- Closes a cleaning opening in the lid of a 400 L hydraulic oil tank.
- The opening is 240 in diameter, in a lid 8 thick.
- Around it the lid has six M8 tapped holes on a radius of 140, evenly spaced. The bolts are M8 × 20.
- A flat rubber gasket lies between, 3 thick and squeezed to 2.5.
- The nearest fitting on the lid stands 289 from the opening's centre.
- The tank breathes, so there is no pressure. Dust and dripping water must stay out.
- One person takes it off by hand, reaching over a frame rail.
- 120 a year.

With no pressure in the tank, the cover's work is to press the gasket evenly. The bolts stand 140 apart, and a thin sheet would bow up between them. I use 8 mm S235, the lid's own plate, so both come from one stock.

The disc is 320 across. That gives 40 of gasket all round the opening, and 20 of plate outside the bolts' centres. It weighs 5 kg, which one hand can lift over the rail.

The M8 × 20 bolts pass 8 of cover and 2.5 of gasket, and still fill the lid's 8 mm of thread. The 9 mm holes leave play for a lid that has been welded.

A laser cuts disc and holes in one go. It is flat on both faces, so either may lie downward. The edge is broken for bare hands, then the cover is painted.

The part in FreeCAD (millimetres):

```python
"""Cleaning cover."""

from math import cos, radians, sin

import FreeCAD as App
import Part
from FreeCAD import Vector

TANK_LID_T = 8
CLEANING_COVER_D = 320
CLEANING_BOLT_R = 140


def polar(r, angle):
    return r * cos(radians(angle)), r * sin(radians(angle))


def circle_of(r, count, first=0):
    return [polar(r, first + k * 360 / count) for k in range(count)]


def holes(shape, d, *spots):
    """Feature: holes right through, along Z."""
    drills = [Part.makeCylinder(d / 2, TANK_LID_T + 2, Vector(x, y, -1)) for x, y in spots]
    return shape.cut(drills)


CLEANING_BOLTS = circle_of(CLEANING_BOLT_R, 6)

cover = Part.makeCylinder(CLEANING_COVER_D / 2, TANK_LID_T)
result = holes(cover, 9, *CLEANING_BOLTS)
Part.show(result)
```
